The spraying drone's tank is an HDPE moulding, and our moulders cannot form threads. Please design the separate neck that its filler cap screws onto. Heights are from the tank's top skin.

- The tank has a 110 mm hole in a 3 mm wall. The joint must stay tight against pesticide for good.
- The cap has a 116 mm internal thread of 5 mm pitch, 12 mm long. When shut, its ceiling is 49.6 mm up and its skirt ends 7.6 mm up.
- A sponge ring in the cap, 100 mm inside and 8 mm thick, must be squeezed by 2.4 mm.
- A basket strainer hangs in the neck: 99.5 mm at its mouth, with a rim 103 mm across and 1 mm thick. The rim must not hold the seal off.

The cap is opened by hand for every load. We build 300 drones a year.

The neck has to become one with an HDPE tank, so it is HDPE too and is spin-welded in. That needs a round piece, which the lathe gives from pipe together with the thread.

A 109.8 mm spigot, 3 mm long with a chamfered end, centres it in the hole. A flange of 122 × 2.5 mm rests on the skin and stays below the cap's skirt.

Its height follows from the seal: 49.6 less 5.6 mm of squeezed sponge is 44 mm. The thread runs from the mouth down to 18 mm, past the end of the cap's own thread at 32.6 mm, so the cap stops on the sponge and not on a thread's end.

The bore is 100 mm, the most the strainer needs. At the mouth a seat 103.5 mm wide and 1.6 mm deep takes the rim, which then lies 0.6 mm below the sealing face.

The part in FreeCAD (millimetres):

```python
"""Filler neck."""

import FreeCAD as App
import Part
from FreeCAD import Vector

LEAD_IN = 0.5
TANK_WALL = 3
Z_TANK = 745
FILLER_D = 116
FILLER_PITCH = 5
FILLER_BORE = 100
Z_FILLER = 789
STRAINER_LEDGE = 1.75
STRAINER_SEAT_H = 1.6
NECK_FLANGE, NECK_FLANGE_T, NECK_STEP = 3, 2.5, 3  # the neck is turned and spin-welded in, as threads can't be moulded here
FILLER_NECK = (FILLER_D, FILLER_PITCH, Z_FILLER - Z_TANK)  # thread, pitch, height


def neck_skin(d, pitch, height):
    """From the mouth to the spigot; z = 0 lies on the tank."""
    flange, spigot = d + 2 * NECK_FLANGE, d - 2 * NECK_STEP - 0.2
    return [(d - pitch, height), (d, height - pitch / 2), (d, NECK_FLANGE_T), (flange, NECK_FLANGE_T), (flange, 0), (spigot, 0),
            (spigot, LEAD_IN - TANK_WALL), (spigot - 2 * LEAD_IN, -TANK_WALL)]


def neck_bore(bore, height, seat_depth):
    """From the mouth down, past the seat of the strainer."""
    seat_d, seat = bore + 2 * STRAINER_LEDGE, height - seat_depth
    return [(seat_d, height), (seat_d, seat), (bore, seat), (bore, -TANK_WALL)]


FILLER_INSIDE = neck_bore(FILLER_BORE, FILLER_NECK[2], STRAINER_SEAT_H)
profile = neck_skin(*FILLER_NECK) + FILLER_INSIDE[::-1]

points = [Vector(d / 2, 0, z) for d, z in profile]
face = Part.Face(Part.makePolygon(points + points[:1]))
part = face.revolve(Vector(0, 0, 0), Vector(0, 0, 1), 360)

result = Part.makeSolid(part.Shells[0])
Part.show(result)
```
